Needed: 1,200 a year, one per machine. This is the sliding jaw of a bar vise on a band saw; it presses round and flat stock against a fixed jaw.

- Datum: the gripping face, upright and square to the vise bed, and the bed's top.
- It slides 155 mm on the bed, above a 16 mm slot.
- A nut in the slot drives it. The nut's top stands 0.1 mm above the bed and has an M8 thread, 42 mm behind the gripping face.
- Push: up to 2,400 N, from a screw 37.5 mm below the bed's top.
- Work: up to 128 mm round, touching the face 64 mm above the bed.
- The saw head comes down close by. Nothing may stand higher than 70 mm, or higher than 52 mm from 15 mm behind the centre line rearward.
- Chips, cutting oil and knocks from heavy bar.

A large round bar touches high up, so the face is 67 mm tall and bends about its foot. With the full 2,400 N at 64 mm, the plate sees 2,400 x 47 / 2,050 = 55 MPa just above the 17 mm sole, even without ribs. Two ribs stiffen it further. Ductile iron stands the knocks better than grey iron.

The rear part of the face stops at 50 mm to let the saw head pass. The front part keeps its full height for round bar.

The sole runs back 64 mm and tapers from 72 to 32 mm. It takes one M8 screw in an 8.5 mm hole, with an 18 mm spot-faced seat for the washer. The jaw is sand-cast with 2° draft, and only sole and gripping face are milled, square to each other.

The sole is short for a push so far below the work, so the jaw will cock and lose some grip to friction.

CAD program (CadQuery, mm):

```python
"""Moving jaw."""

import cadquery as cq

STOCK, DRAFT = 2, 2  # on castings
JAW_BOLT = 42
JAW_W = 80
JAW_H = 67
JAW_STEP_Y, JAW_STEP_H = (7, 14), 50  # the moving jaw's rear corner is lower, so that the saw head passes it when swivelled 60 degrees for a mitre cut


def moving_jaw_casting():
    w = JAW_W / 2

    # upright plate
    plate = (
        cq.Workplane("XY", origin=(-4.5, 0, -STOCK))
        .placeSketch(cq.Sketch().rect(17, 2 * (w + 1)).vertices().fillet(3))
        .extrude(JAW_H + STOCK, taper=DRAFT)
        .faces(">Z")
        .edges()
        .fillet(2)
    )

    # foot, rounded at the rear
    corners = [(-8, -w + 4), (-8, w - 4), (-JAW_BOLT - 22, 16), (-JAW_BOLT - 22, -16)]
    foot = (
        cq.Workplane("XY", origin=(0, 0, -STOCK))
        .placeSketch(cq.Sketch().polygon([*corners, corners[0]]).vertices("<X").fillet(14))
        .extrude(17 + STOCK, taper=DRAFT)
    )
    casting = plate.union(foot)

    # drafted ribs
    for y in (-19, 19):
        triangle = (
            cq.Workplane("XZ", origin=(0, y, 0))
            .polyline([(-8, 15), (-8, JAW_H - 3), (-34, 15)])
            .close()
            .extrude(6, both=True)
        )
        rib = cq.Workplane("XY", origin=(-20, y, 15)).rect(40, 9).extrude(JAW_H - 15, taper=DRAFT)
        casting = casting.union(triangle.intersect(rib))

    # lower rear corner
    corners = [(JAW_STEP_Y[0], JAW_H), (JAW_STEP_Y[1], JAW_STEP_H), (JAW_W, JAW_STEP_H), (JAW_W, JAW_H)]
    step = (
        cq.Workplane("YZ", origin=(-JAW_BOLT, 0, 0))
        .placeSketch(cq.Sketch().polygon([*corners, corners[0]]).vertices(">>X[1]").fillet(3))
        .extrude(JAW_BOLT + 5)
    )
    return casting.cut(step)


# the sole and the front face are machined flat
envelope = cq.Workplane("XY").box(100, 100, 100, centered=(False, True, False)).translate((-100, 0, 0))

# bolt hole and its spot-faced seat
seat = cq.Workplane("XY", origin=(-JAW_BOLT, 0, 15)).circle(18 / 2).extrude(5)
bolt = cq.Workplane("XY", origin=(-JAW_BOLT, 0, -4)).circle(8.5 / 2).extrude(20)

result = moving_jaw_casting().intersect(envelope).cut(seat).cut(bolt)
```
